Background: a gripper's hand hangs on the shaft of its wrist servo, and this plate joins the two. All positions are from the wrist axis.

What it must suit:
- behind, an aluminium disc horn 20 mm across, with four tapped M3 holes on a 14 mm circle, turned 45 degrees from upright;
- a central screw with a 5.6 mm head, which must go in and out from the front after the plate is on the horn;
- in front, a level palm 6 mm thick with its top face 14 mm above the axis. It has two tenons, 14 mm wide and 6 mm long, with edges rounded to 1 mm, centred 18 mm either side, to be glued in;
- 0.9 N m of twist at servo stall and 0.25 N m of bending from the hand and its load.

Ten are needed a year, for indoor use.

I use 6 mm plywood, so the 6 mm tenons end flush with the back. The plate is routed with its back face up, and horn seat, mortises and outline share one zero, which keeps the palm true to the shaft.

The horn sits in a seat 20.3 mm wide and 0.8 mm deep. The seat centres it, so the four 3.4 mm screw holes only have to clamp. A 6.5 mm hole in the middle lets the central screw's head through.

The mortises are 14.2 x 6.2 mm, which leaves 0.1 mm all round for glue. They stay more than 3 mm clear of the horn seat. The outline is widest near the palm's height, so about 5 mm of wood remains outside the mortises' corners. It rises to 27 mm above the axis and narrows below, where there is only the horn to hold. Corners have a 7 mm radius and outline edges 1 mm.

CAD program (FreeCAD, mm):

```python
"""Flange. The wrist axis is z, and y points up. The back face lies underneath, on z = 0: turn the model over for routing."""

from math import cos, radians, sin, tan
import FreeCAD as App
import Part
from FreeCAD import Vector

PLY = 6
EDGE_R = 1  # every outline is rounded on both faces
LEAD_IN = 0.3
M3_HOLE = 3.4
DISC_D = 20
DISC_SCREWS = (7, 4)  # M3 on a circle of 14
DISC_SEAT_D = DISC_D + 0.3
HORN_SEAT = 0.8
DISC_ACCESS = 6.5
HORN_TURN = 45
PALM_RISE = 14  # the palm's top face above the axis
FLANGE_CORNERS = [(19, 27), (37, 9), (15, -16)]
FLANGE_R = 7
TENON_W, TENON_Y, TENON_PLAY = 14, 18, 0.1
MORTISE_R = 1.1


def rounded(corners, r):
    """A flat face on z = 0 with those corners, each rounded to radius r."""
    points = [Vector(x, y, 0) for x, y in corners]
    arcs = []
    for i, p in enumerate(points):
        u = (points[i - 1] - p).normalize()
        v = (points[(i + 1) % len(points)] - p).normalize()
        half = u.getAngle(v) / 2
        setback = r / tan(half)
        middle = p + (u + v).normalize() * (r / sin(half) - r)
        arcs.append((p + u * setback, middle, p + v * setback))
    edges = []
    for i, (start, middle, end) in enumerate(arcs):
        edges.append(Part.Arc(start, middle, end).toShape())
        edges.append(Part.LineSegment(end, arcs[(i + 1) % len(arcs)][0]).toShape())
    return Part.Face(Part.Wire(edges))


def routed(outline):
    """A plywood blank of that outline, its edges rounded."""
    blank = outline.extrude(Vector(0, 0, PLY))
    rims = [e for e in blank.Edges if abs(e.CenterOfMass.z - PLY / 2) > 0.01]
    return blank.makeFillet(EDGE_R, rims)


def mouths(part, d, *levels):
    """The rims of the holes of that diameter, in the faces at those heights."""
    return [e for e in part.Edges if isinstance(e.Curve, Part.Circle) and e.isClosed() and abs(e.Curve.Radius - d / 2) < 0.01 and round(e.Curve.Center.z, 2) in levels]


def horn_holes(screws, turn=0):
    """Where a horn's screws lie."""
    radius, count = screws
    return [(radius * cos(a), radius * sin(a)) for k in range(count) for a in [radians(turn + k * 360 / count)]]


MORTISES = [(side * TENON_Y, PALM_RISE - PLY / 2) for side in (-1, 1)]

outline = rounded(FLANGE_CORNERS[::-1] + [(-x, y) for x, y in FLANGE_CORNERS], FLANGE_R)
flange = routed(outline)
flange = flange.cut(Part.makeCylinder(DISC_SEAT_D / 2, HORN_SEAT))  # centres the horn
flange = flange.cut(Part.makeCylinder(DISC_ACCESS / 2, PLY))
for x, y in horn_holes(DISC_SCREWS, HORN_TURN):
    flange = flange.cut(Part.makeCylinder(M3_HOLE / 2, PLY, Vector(x, y, 0)))
w, h = TENON_W / 2 + TENON_PLAY, PLY / 2 + TENON_PLAY
for x, y in MORTISES:
    mortise = rounded([(x - w, y - h), (x + w, y - h), (x + w, y + h), (x - w, y + h)], MORTISE_R)
    flange = flange.cut(mortise.extrude(Vector(0, 0, PLY)))
flange = flange.makeChamfer(LEAD_IN, mouths(flange, DISC_SEAT_D, 0))

result = flange
Part.show(result)
```
